Turned by a hand knob, this screw sets the tilt of a telescope mount's polar axis against loads of up to 1.74 kN, push or pull. Taking the middle of a 12 mm thick brass trunnion as zero, it runs in the trunnion's 8 mm bore, whose centre is 2.5 mm from the axis the trunnion swings on; ahead, it drives an M8 nut of 13 mm diameter whose centre travels from 22.9 to 59.1 mm and should stop at the near end, while at the far end the tilting block that carries the nut comes to 6.5 mm from the screw's axis, 9.7 mm ahead of zero, and should stop against the screw there, and the base limits its reach to 75 mm; behind come a thrust bearing 8 × 16 × 5, a knob with an 8 mm bore from 8 to 32 mm and, sunk in the knob from 22 mm on, an M6 lock nut. Weather is dew and frost, and the yearly need is 300.

Push and pull take different paths. For push, a 13 mm collar bears on the trunnion at 21 MPa. It is 10.4 mm long, so the nut meets its end at the near limit, and its 13 mm diameter stops the block at the far one. For pull, an M6 tail takes the lock nut, which draws the knob against the thrust bearing. The tail's 4.7 mm groove sees 1740 / 17.3 = 100 MPa.

The weakest place is the 6.2 mm relief between collar and thread. Pull alone gives 58 MPa, but the load's line is 2.5 mm off the trunnion's axis and bends the screw, adding about 135 MPa. Hardened 42CrMo4 takes that easily and wears little in brass.

The M8 thread runs to 62 mm, which leaves 8.6 mm engaged at the far limit. Two flats, 0.5 mm deep and at right angles, give the knob's set screws a grip in torque. The piece is turned, the flats are milled, and after hardening the 7.95 mm journal is ground. As 42CrMo4 rusts in dew, the piece is last blackened and oiled.

The part in OpenSCAD (millimetres):

```openscad
// Latitude screw.

$fn = 96;

PLAY = 0.05;
EDGE = 0.5;
TRUNNION_FLATS = 12;
SCREW_D = 8;
SCREW_REACH = 62;
COLLAR_D = 13;
COLLAR_L = 10.4;  // the barrel nut meets the collar at 0 degrees
RELIEF_D = 6.2;
RELIEF_L = 3;
TAIL_THREAD = 6;  // a lock nut on the screw's tail carries its pull, and is set for no end play
TAIL_RELIEF_D = 4.7;
TAIL_RELIEF_L = 2;
SCREW_FLAT = 0.5;  // for the knob's set screws
SCREW_FLAT_L = 6;
THRUST_BEARING = [8, 16, 5];
THRUST_SUNK = 3;
KNOB_T = 11;
KNOB_HUB_L = 13;
KNOB_SET = 7;
KNOB_NUT_SINK = 10;
KNOB_Z = -TRUNNION_FLATS / 2 - THRUST_BEARING[2] + THRUST_SUNK;
KNOB_L = KNOB_HUB_L + KNOB_T;
SCREW_END = KNOB_Z - KNOB_L;
KNOB_NUT_Z = SCREW_END + KNOB_NUT_SINK;

TAIL_CHAMFER = 0.6;
TIP_CHAMFER = 0.8;

seat = TRUNNION_FLATS / 2;
journal = SCREW_D - PLAY;
collar = seat + COLLAR_L;
step = KNOB_NUT_Z + TAIL_RELIEF_L;

// Half a section about z, as (radius, z).
module half_section() {
    polygon([
        [0, SCREW_END],
        [TAIL_THREAD / 2 - TAIL_CHAMFER, SCREW_END],
        [TAIL_THREAD / 2, SCREW_END + TAIL_CHAMFER],
        [TAIL_THREAD / 2, KNOB_NUT_Z],
        [TAIL_RELIEF_D / 2, KNOB_NUT_Z],
        [TAIL_RELIEF_D / 2, step],
        [journal / 2 - EDGE, step],
        [journal / 2, step + EDGE],
        [journal / 2, seat],
        [COLLAR_D / 2, seat],
        [COLLAR_D / 2, collar],
        [RELIEF_D / 2, collar],
        [RELIEF_D / 2, collar + RELIEF_L],
        [SCREW_D / 2, collar + RELIEF_L],
        [SCREW_D / 2, SCREW_REACH - TIP_CHAMFER],
        [SCREW_D / 2 - TIP_CHAMFER, SCREW_REACH],
        [0, SCREW_REACH]
    ]);
}

module screw() {  // thread and collar are greased
    difference() {
        rotate_extrude() half_section();

        // flats for the set screws, a quarter turn apart
        for (a = [0, 90])
            rotate([0, 0, a])
                translate([SCREW_D / 2 - SCREW_FLAT, -SCREW_D / 2, KNOB_Z - KNOB_SET - SCREW_FLAT_L / 2])
                    cube([1, SCREW_D, SCREW_FLAT_L]);
    }
}

screw();
```
